When a drawer leaves its bay, a shutter must drop over the openings to the live bars; the entering drawer lifts it again. Design the moving part.

Datum: middle of the openings on the back wall, y up, z toward the drawer. The openings reach y ±17.3. The fixed base has its face at z 4, side rails at x ±68.4 and lips over z 7.6, from y -16 to 99. Ledges stop the shutter at y -19. Two screw heads, 8 across, sit at x ±22.5, y 62.6.

The drawer brings three shrouds at x -45, 0 and 45, 23 wide, with tops at y 15. They must not touch the shutter's face before it is up. The drawer's back stops at z 60.

A light tension spring hooks on a peg at x 22.5, y -24, z 12. Indoors, 400 V behind it, flame-retardant. 6,000 a year.

The drawer moves along z and the shutter along y, so ramps turn one motion into the other. Two ribs at x ±36.5 meet the outer shrouds. Their sloping edges rise 37 over 51 of drawer travel, which covers the lift of about 34 before the shrouds reach the face. They end at z 58, 2 short of the drawer's back.

The plate is 3 thick and 136 wide, which leaves 0.3 under the lips and 0.4 at each rail. Its middle is 42 high and covers the openings when it rests on the ledges. The edges run on as runners 82 high. They are longer than the ramps stand out, so the lift doesn't cock the blade. The gap between them clears the screw heads, which also limit the lift.

A 4 mm peg at x 22.5 takes the spring between two shrouds. At 6,000 a year I mould plate, ramps and peg as one, in flame-retardant glass-filled polyamide.

The part in OpenSCAD (millimetres):

```openscad
// Shutter blade. Its lower edge lies on y = 0. The entering shrouds run under its two ramps and lift it.

$fn = 96;

BLADE_H = 42;
RAMP_X = 36.5;
RAMP_H = 37;
RAMP_OUT = 58;
RUNNER_W = 14;
RUNNER_H = 82;  // the blade's edges are longer than its ramps stand out, so that it can't cock
PEG_X = 22.5;
BLADE_PEG = 38;
PEG_D = 4;
PEG_OUT = 12;

BLADE_W = 136;
BACK = 4.3;
FRONT = 7.3;
RAMP_W = 3.4;
DRAFT = 0.5;
eps = 0.01;

// How far a drafted wall leans in over a height
function lean(h) = h * tan(DRAFT);

module plate() {
    translate([0, 0, BACK])
        linear_extrude(FRONT - BACK)
            difference() {
                translate([-BLADE_W / 2, 0])
                    square([BLADE_W, RUNNER_H]);
                translate([0, RUNNER_H])
                    offset(r = 4) offset(delta = -4)
                        square([BLADE_W - 2 * RUNNER_W, 2 * (RUNNER_H - BLADE_H)], center = true);
            }
}

// Rises from the lower edge to RAMP_H; its other walls are drafted.
module ramp() {
    inset = lean(RAMP_OUT - FRONT);
    hull() {
        translate([-RAMP_W / 2, 0, FRONT - eps])
            cube([RAMP_W, BLADE_H, eps]);
        translate([-RAMP_W / 2 + inset, RAMP_H, RAMP_OUT - eps])
            cube([RAMP_W - 2 * inset, BLADE_H - inset - RAMP_H, eps]);
    }
}

module peg() {
    h = PEG_OUT + 5 - FRONT;
    translate([0, 0, FRONT - eps])
        cylinder(h = h + eps, r1 = PEG_D / 2 + lean(eps), r2 = PEG_D / 2 - lean(h));
}

union() {
    plate();
    for (x = [-RAMP_X, RAMP_X])
        translate([x, 0, 0]) ramp();
    translate([PEG_X, BLADE_PEG, 0]) peg();
}
```
